Hair and threads wander along a brush roller and ruin its drive bearing, so a guard is wanted between the two that also sets their distance. It turns with the roller at 1,200 rpm on a 12 mm journal. From the roller's end face, the bearing starts at 3.5 mm and a fixed side plate at 3 mm; the bearing's inner ring is 17.1 mm across, and its outer ring must not be touched. The roller's core is 44 mm in diameter, with four slots for brush strips that are open at the end and must be closed. A rubber skirt fixed to the side plate leaves a round space of 59 mm. One per machine, 2,000 a year.

Two jobs give two diameters. A disc of 56 mm covers the 44 mm core and the ends of its slots, and clears the skirt by 1.5 mm. It is 2.2 mm thick, so only 0.8 mm stays open toward the side plate, and a thread has to pass that long narrow gap before it reaches the bearing.

A hub of 16 mm stands out to 3.5 mm. It touches the inner ring alone and sets the roller's distance from it. The bore is 12.2 mm and slides onto the journal by hand.

PA6 withstands rubbing by grit and hair. The part is round with a slight draft and has no undercut, so it moulds in a simple two-part tool, gated on the rim. Turning each one from bar would waste much of a 56 mm blank.

CAD program (CadQuery, mm):

```python
"""Thread guard. Closes the strips' slots, and spaces the roller from its drive bearing."""

import cadquery as cq

GUARD_WIDE = 3.5
GUARD_T = 2.2


def guard_profile(wide):
    return [(6.1, 0), (28, 0), (27.95, GUARD_T), (8.1, GUARD_T), (8, wide), (6.1, wide)]


guard = (
    cq.Workplane("XZ")
    .polyline(guard_profile(GUARD_WIDE))
    .close()
    .revolve(360, (0, 0, 0), (0, 1, 0))
)

result = guard
```
